The rod of a 10 mm air cylinder carries the piston's 55 N push and 46 N pull to a tool. Its datum is the front seat of the piston stack, a magnet carrier and a piston with 2.5 mm holes, 9.7 mm long together, with a 4.3 mm bumper hole at each end; no air may leak along these holes. Ahead of the datum the rod slides through a 4 mm bush and a lip seal, is gripped from 43.1 to 51.1 mm by a plate with a 4 mm hole, and offers M4 x 0.7 thread from 52.8 to 63.3 mm for tool and lock nuts. The rod goes in through the bush thread first, takes 1 N across its tip, and is needed 5,000 times a year.

A lip seal and a bush want a smooth, rust-free surface, so the rod is stainless 304, turned at both ends and ground to 3.96 mm. That leaves 0.04 mm in the bush. The M4 thread is cut on the same diameter, so it passes the bush.

The shoulder lies 63.3 mm from the tip. Behind it a spigot of 2.46 mm runs through the stack, and the 0.04 mm gap is filled with anaerobic sealant, which closes the leak path. The spigot carries the pull at 46 / 4.75 = 10 MPa.

A nut would not fit in the 4.3 mm bumper hole. The end is therefore riveted to a head 3.7 mm across and 0.6 mm high. Before riveting, that metal stands as 1.3 mm of extra spigot. The tip has a 0.5 mm chamfer to start the tool and nuts.

The model, in OpenSCAD:

```openscad
// Piston rod; z runs from the tip, and the brief's datum is the shoulder at z = 63.3.
// The tip is M4 x 0.7, 6g, cut on the rod's own diameter so that it passes the bush.
// Before riveting, the head's metal stands on the spigot.

$fn = 96;

STROKE = 25;
TRAVEL = STROKE + 0.3;  // from bumper to bumper; the stroke is held to +1/0
RUN_FIT = 0.04;
BOND_GAP = 0.04;  // comes off the spigot, for anaerobic sealant
LEAD = 0.3;  // lead-in chamfers
FRONT_WALL = 15;
BUMPER_T = 2;
SEAT_DEPTH = 1.2;
BUMPER_PROUD = BUMPER_T - SEAT_DEPTH;
MAGNET_T = 2;
MAGNET_PLAY = 0.1;  // the hub takes the rivet's force and the blows, so the brittle magnet stays unloaded
HOLDER_FLANGE = 2;
HOLDER_L = HOLDER_FLANGE + MAGNET_T + MAGNET_PLAY;
PISTON_L = 8;
HOLDER_X = FRONT_WALL + TRAVEL + BUMPER_PROUD;
ROD_D = 4;
ROD_OUT = 21;
TIP_CHAMFER = 0.5;
ROD_SHOULDER = ROD_OUT + HOLDER_X + SEAT_DEPTH;
SPIGOT_D = 2.5;  // slides into holder and piston, and leaves a shoulder that bears 1.3 kN
SPIGOT_L = HOLDER_L + PISTON_L - 2 * SEAT_DEPTH;
RIVET_D = 3.7;
RIVET_H = 0.6;
RIVET_TAIL = round(10 * RIVET_H * pow(RIVET_D / SPIGOT_D, 2)) / 10;

riveted = true;

rod_r = (ROD_D - RUN_FIT) / 2;
spigot_r = (SPIGOT_D - BOND_GAP) / 2;
end = ROD_SHOULDER + SPIGOT_L;

module rod() {
    head_r = riveted ? RIVET_D / 2 : spigot_r;
    top = end + (riveted ? RIVET_H : RIVET_TAIL);

    rotate_extrude()
        polygon([
            [0, 0],
            [rod_r - TIP_CHAMFER, 0],
            [rod_r, TIP_CHAMFER],
            [rod_r, ROD_SHOULDER],
            [spigot_r, ROD_SHOULDER],
            [spigot_r, end],
            [head_r, end],
            [head_r, top - LEAD],
            [head_r - LEAD, top],
            [0, top]
        ]);
}

rod();
```
